Your part is the middle step of a three-stage reduction in a solar ornament. It turns at about 164 rpm, dry, on a fixed 1.5 mm acetal pin, between thrust faces 4.3 mm apart and 2.6 mm across.

All gears are module 0.4, 20 degrees, and every centre distance has 0.05 mm added as room for swelling. Heights are from the end nearer the bicycle. A 10-tooth PA6 pinion, profile shift +0.3, drives it at 7.65 mm centres, at heights 0 to 2.4 mm. It drives a 42-tooth acetal wheel, shift -0.3, at 10.45 mm centres, at heights 2.2 to 3.8 mm. Above the driving pinion, on the same axis, is a wheel 9.4 mm across, from 2.4 to 4 mm; don't touch it.

It passes 1.05 mN·m running and 3.5 mN·m jammed. The air can be damp. Yearly need: 2,000.

The centre distances settle the teeth. Less the 0.05 mm, 7.6 mm with a 10-tooth driver asks for 28 teeth, and 10.4 mm with the 42-tooth wheel asks for 10. So it is a compound gear, moulded in one piece to keep both sets of teeth concentric.

PA6 runs dry against both the acetal pin and the acetal wheel. The driving pinion is PA6 too, and dry nylon on nylon wears faster, but that mesh carries only 1.05 N·mm / 5.6 mm = 0.19 N running. PA6 swells in damp air, which the room in the centres is there to take.

The 28-tooth wheel is 1.6 mm thick, so it stays 0.6 mm below the 42-tooth wheel. The pinion above it is 5 mm across and passes the neighbouring wheel with 0.45 mm to spare. Its shift of +0.3 thickens the tooth roots, which see 3.5 N·mm / 2 mm = 1.75 N in a jam.

The length is 4 mm, for 0.3 mm of end play, and the bore 1.6 mm. The gate mark sits in a 0.5 mm deep well, outside the thrust face, so it can't rub.

The model, in build123d:

```python
"""Second gear."""

from math import acos, cos, degrees, pi, radians, sin, tan
from build123d import *

MODULE, PRESSURE_ANGLE, SHIFT, BACKLASH = 0.4, 20, 0.3, 0.07
PINION_Z = 10
SECOND_Z = 28
WHEEL_T, GEAR_L = 1.6, 4
GEAR_BORE = 1.6
GATE_WELL_D = 1.8
WHEEL_WELL_DEPTH, WHEEL_WELL_X = 0.5, 2.4  # sinks the gate mark in the 28-tooth wheel's face
UP = (Align.CENTER, Align.CENTER, Align.MIN)


def polar(origin, length, angle):
    return origin[0] + length * cos(radians(angle)), origin[1] + length * sin(radians(angle))


def gear_section(teeth):
    """Involute teeth, the first on +x. Pinions are shifted outward and wheels as far inward."""
    shift = SHIFT if teeth == PINION_Z else -SHIFT
    pressure, pitch = radians(PRESSURE_ANGLE), MODULE * teeth / 2
    base, tip, root = pitch * cos(pressure), pitch + MODULE * (1 + shift), pitch - MODULE * (1.25 - shift)
    thickness = MODULE * (pi / 2 + 2 * shift * tan(pressure)) - BACKLASH / 2
    involute = lambda a: tan(a) - a
    half = lambda r: degrees(thickness / (2 * pitch) + involute(pressure) - involute(acos(min(base / r, 1))))
    start = max(base, root + 0.4 * MODULE)  # below it the root is fully rounded
    radii = [start + (tip - start) * step for step in (0, 0.1, 0.3, 0.6, 1)]
    with BuildSketch() as section:
        with BuildLine():
            for k in range(teeth):
                middle, step = 360 * k / teeth, 360 / teeth
                at = lambda r, angle: polar((0, 0), r, middle + angle)
                for side in (-1, 1):
                    Spline([at(r, side * half(r)) for r in radii])
                ThreePointArc(at(tip, -half(tip)), at(tip, 0), at(tip, half(tip)))
                ThreePointArc(at(start, half(start)), at(root, step / 2), at(start, step - half(start)))
        make_face()
    return section.sketch


teeth = SECOND_Z

with BuildPart() as gear:
    extrude(gear_section(teeth), WHEEL_T)
    extrude(gear_section(PINION_Z), GEAR_L)
    Hole(GEAR_BORE / 2)
    with Locations((WHEEL_WELL_X, 0)):
        Cylinder(GATE_WELL_D / 2, WHEEL_WELL_DEPTH, align=UP, mode=Mode.SUBTRACT)

result = gear.part
```
